- Links a cylinder rod to its piston so that the rod can turn freely and tilt 2 degrees.
- Datum: the joint's centre.
- Rod: end face 9.5 mm in front, with an M5 x 0.8 thread 10 mm deep and a 5.6 mm countersink.
- Two bronze seats of 5 mm radius hold the joint. The rear one bears from 5.5 mm diameter outward, and is closed by a floor 5.5 mm behind the centre.
- The front seat has a 7.8 mm hole that runs 7.5 mm forward from the centre.
- Push 581 N, pull 526 N, reversing; up to 800 N either way for a moment at the stops.
- It is tightened to the rod with 1.2 N m, from behind, before the rear seat goes on.
- Runs with dry MoS2, -20 to +90 °C. 1,500 a year.

The seats ask for a 10 mm ball. Thread, neck and the whole ball are turned in one chucking from stainless 303, so the ball runs true to the thread, and it is then polished.

The neck is 7 mm thick, which leaves 0.4 mm all round in the hole for the tilt, and gives a shoulder that carries the push into the rod's end face: with the 1,200 N of tightening, up to 2,000 N on 13.9 mm² is 144 MPa.

The weakest section is the 3.8 mm thread relief, 11.3 mm². Tightening to 1.2 N m stretches it with about 1,200 N, 106 MPa. That is well above the 800 N, so the shoulder stays shut as the load reverses.

A 3 mm hexagon socket is broached into a flat 4.5 mm behind the centre. The flat is only 4.4 mm across, so it lies inside the rear seat's hole and takes nothing from the bearing surface.

CAD program (FreeCAD, mm):

```python
"""Ball stud. Centre of the ball at z = 0, thread toward -z."""

from math import cos, pi, radians, sin, tan

import FreeCAD as App
import Part
from FreeCAD import Vector

STROKE = 25
M5 = 5
CARBIDE_POINT = 140
LEAD = 0.5  # lead-in chamfers
PORT_FRONT = 39
CLIP_LAND = 1.8
CLIP_GROOVE_D = 46.5
HEAD_CLIP = dict(d=CLIP_GROOVE_D, t=1.75, back=4.2, neck=2, lug=5.6, eye=2.5, spread=24)
HEAD_RECESS = CLIP_LAND + HEAD_CLIP["t"]
PORT_TO_SHOULDER = 8
PILOT_L = 1.5
SPIGOT_L = 5.5
PORT_TO_SPIGOT = PORT_TO_SHOULDER + PILOT_L
BUMPER_T = 4
BUMPER_SEAT = 2
FRONT_PORT_Z = PORT_FRONT - HEAD_RECESS
FRONT_HEAD_L = FRONT_PORT_Z + PORT_TO_SPIGOT + SPIGOT_L
ROD_IN = 7  # stands out when retracted
ROD_OUT = ROD_IN + STROKE
ROD_L = 86
BALL_D = 10
NECK_D, STUD_THREAD_L = 7, 8.5
M5_RELIEF_D, M5_RELIEF_W = 3.8, 1.6
KEY_AF, KEY_DEPTH, KEY_DRILL_D, KEY_DRILL_DEPTH = 3, 3, 3.1, 4
BALL_FLAT = 4.5  # from the ball's centre to the face with the key socket, which lies free in the pad's hole
CAP_FLANGE = 3
CAP_SPIGOT = 6.5
BALL_DEPTH = 2  # from the face where cap and pad meet to the ball's centre
FRONT_BUMPER_Y = HEAD_RECESS + FRONT_HEAD_L - BUMPER_SEAT
CAP_Y = FRONT_BUMPER_Y + BUMPER_T
PAD_Y = CAP_Y + CAP_FLANGE + CAP_SPIGOT
BALL_Y = PAD_Y - BALL_DEPTH
ROD_END_Y = ROD_L - ROD_OUT
NECK_L = BALL_Y - ROD_END_Y


def point_length(d, point=CARBIDE_POINT):
    """Length of a drill's point."""
    return d / 2 / tan(radians(point / 2))


def drill(d, depth, point=CARBIDE_POINT):
    """A blind hole down from z = 0, with the drill's point."""
    tip = -depth - point_length(d, point)
    profile = Part.makePolygon([Vector(0, 0, 0), Vector(0, 0, tip), Vector(d / 2, 0, -depth), Vector(d / 2, 0, 0), Vector(0, 0, 0)])
    return Part.Face(profile).revolve(Vector(0, 0, 0), Vector(0, 0, 1), 360)


ball = Part.makeSphere(BALL_D / 2)
ball = ball.cut(Part.makeBox(2 * BALL_D, 2 * BALL_D, BALL_D, Vector(-BALL_D, -BALL_D, BALL_FLAT)))
neck = Part.makeCylinder(NECK_D / 2, NECK_L, Vector(0, 0, -NECK_L))
relief = Part.makeCylinder(M5_RELIEF_D / 2, M5_RELIEF_W, Vector(0, 0, -NECK_L - M5_RELIEF_W))
end_z = -NECK_L - STUD_THREAD_L
thread = Part.makeCylinder(M5 / 2, STUD_THREAD_L - M5_RELIEF_W - LEAD, Vector(0, 0, end_z + LEAD))
lead_in = Part.makeCone(M5 / 2 - LEAD, M5 / 2, LEAD, Vector(0, 0, end_z))
stud = ball.multiFuse([neck, relief, thread, lead_in]).removeSplitter()

# Socket for a 3 mm hexagon key
stud = stud.cut(drill(KEY_DRILL_D, KEY_DRILL_DEPTH).translated(Vector(0, 0, BALL_FLAT)))
key_r = KEY_AF / 2 / cos(pi / 6)
corners = [Vector(key_r * cos(i * pi / 3), key_r * sin(i * pi / 3), BALL_FLAT) for i in range(6)]
hexagon = Part.Face(Part.makePolygon(corners + corners[:1]))
stud = stud.cut(hexagon.extrude(Vector(0, 0, -KEY_DEPTH)))

result = stud.removeSplitter()
Part.show(result)
```
